Four quadcopter arms, up to 12 mm wide at the root, need holding down there from above. They cross at the frame's centre, 42° from the cross axis.

Eight M3 screws come up through the arms, 7.9 and 35.7 mm from the centre on each arm line. The electronics sit directly above, on 30.5 mm (M3) and 20 mm (M2) squares about the centre, so no tool can reach the inner screws' upper ends. A broken arm has to slide out lengthwise while the boards stay mounted. Columns 5 mm in diameter stand at x ±14.7, y 32 and -29.3.

At 17 N of thrust, each arm pushes up with 65 N near its outer screw. Keep it thin, since the height above belongs to the boards. Quantity: 300 a year, without tooling. Carbon-fibre sheet is not available.

Nothing can hold the inner nuts from above, so this plate must hold its own. Its eight 4.2 mm holes take M3 broaching nuts, whose splines cut into the sheet. Their flanges lie on top, so the screws pull them against the plate.

I rout an X from 2 mm phenolic laminate. It follows the arms to 40.5 mm from the centre, past the outer screws, and leaves the corners between them open for the columns. The nuts' 1.5 mm shanks stay inside the sheet and do not touch the arms.

Board screws are sunk into the underside: 6.4 mm countersinks for M3 and 4.4 mm for M2, 1.6 and 1.1 mm deep. Their heads lie clear of the arms, so an arm slides out beneath them. All countersinks are on one face, and the plate is cut with that face up.

The model, in FreeCAD:

```python
"""Clamp plate. Underside up. The board screws are sunk into it and stand on it alone, so an arm slides out from under the stack."""

import math
import FreeCAD as App
import Part
from FreeCAD import Vector

ARM_ANGLE = 42  # from the cross axis: a wide X
CLAMP_T = 2
ARM_SCREWS_AT = (7.9, 35.7)  # from the centre, along each arm
M2_CLEAR = 2.2
M3_CLEAR = 3.2
BOARD_PATTERNS = ((30.5, M3_CLEAR), (20, M2_CLEAR))  # FPV stack standards: 30.5 x 30.5 M3 and 20 x 20 M2
BOARD_SINKS = (6.4, 4.4)  # for DIN 7991 M3 and M2 heads, under the clamp plate
CORNER_R = 1.2  # inside corners of routed plates
ROOT_W = 12
LOBE_L, LOBE_R, WAIST_W, VALLEY_R = 40.5, 2, 37.4, 4
NUT_SEAT_D = 4.2  # the hole that an M3 broaching nut cuts its splines into
ARM_ANGLES = (ARM_ANGLE, 180 - ARM_ANGLE, 180 + ARM_ANGLE, -ARM_ANGLE)
SLOPE = math.tan(math.radians(ARM_ANGLE))


def turned(x, y, angle=ARM_ANGLE):
    """A point along and across an arm, in the frame's plan."""
    c, s = math.cos(math.radians(angle)), math.sin(math.radians(angle))
    return x * c - y * s, x * s + y * c


ARM_SCREWS = [turned(at, 0, angle) for angle in ARM_ANGLES for at in ARM_SCREWS_AT]
WAIST = (WAIST_W / 2, WAIST_W / 2 * SLOPE - ROOT_W / 2 / math.cos(math.radians(ARM_ANGLE)), CORNER_R)
LOBE_CORNER = (*turned(LOBE_L, -ROOT_W / 2), LOBE_R)


def left_too(corners):
    """A right half and its mirror image."""
    return corners + [(-x, y, r) for x, y, r in reversed(corners) if x]


def rear_too(corners):
    """Corners at +y and their mirror image."""
    return corners + [(x, -y, r) for x, y, r in reversed(corners) if y]


def outline(corners):
    """A face through corners (x, y, radius), in order around it."""
    # the right half runs down and the left half, reversed, runs back up
    points = [Vector(x, y, 0) for x, y, _ in corners]
    arcs = []
    for i, (_, _, r) in enumerate(corners):
        p = points[i]
        u = (points[i - 1] - p).normalize()
        v = (points[(i + 1) % len(points)] - p).normalize()
        half = u.getAngle(v) / 2
        reach = r / math.tan(half)
        middle = p + (u + v).normalize() * (r / math.sin(half) - r)
        arcs.append((p + u * reach, middle, p + v * reach))
    edges = []
    for i, (start, middle, end) in enumerate(arcs):
        edges.append(Part.Arc(start, middle, end).toShape())
        edges.append(Part.LineSegment(end, arcs[(i + 1) % len(arcs)][0]).toShape())
    return Part.Face(Part.Wire(edges))


valley = (0, ROOT_W / 2 / math.cos(math.radians(ARM_ANGLE)), VALLEY_R)
right = rear_too([valley, (*turned(LOBE_L, ROOT_W / 2), LOBE_R), LOBE_CORNER, WAIST])
plate = outline(left_too(right)).extrude(Vector(0, 0, CLAMP_T))

holes = [Part.makeCylinder(NUT_SEAT_D / 2, CLAMP_T + 2, Vector(x, y, -1)) for x, y in ARM_SCREWS]
for (pitch, d), sink in zip(BOARD_PATTERNS, BOARD_SINKS):
    depth = (sink - d) / 2  # 90 degree heads
    for x in (-pitch / 2, pitch / 2):
        for y in (-pitch / 2, pitch / 2):
            holes.append(Part.makeCylinder(d / 2, CLAMP_T + 2, Vector(x, y, -1)))
            holes.append(Part.makeCone(d / 2, sink / 2, depth, Vector(x, y, CLAMP_T - depth)))
for hole in holes:
    plate = plate.cut(hole)

result = plate.removeSplitter()
Part.show(result)
```
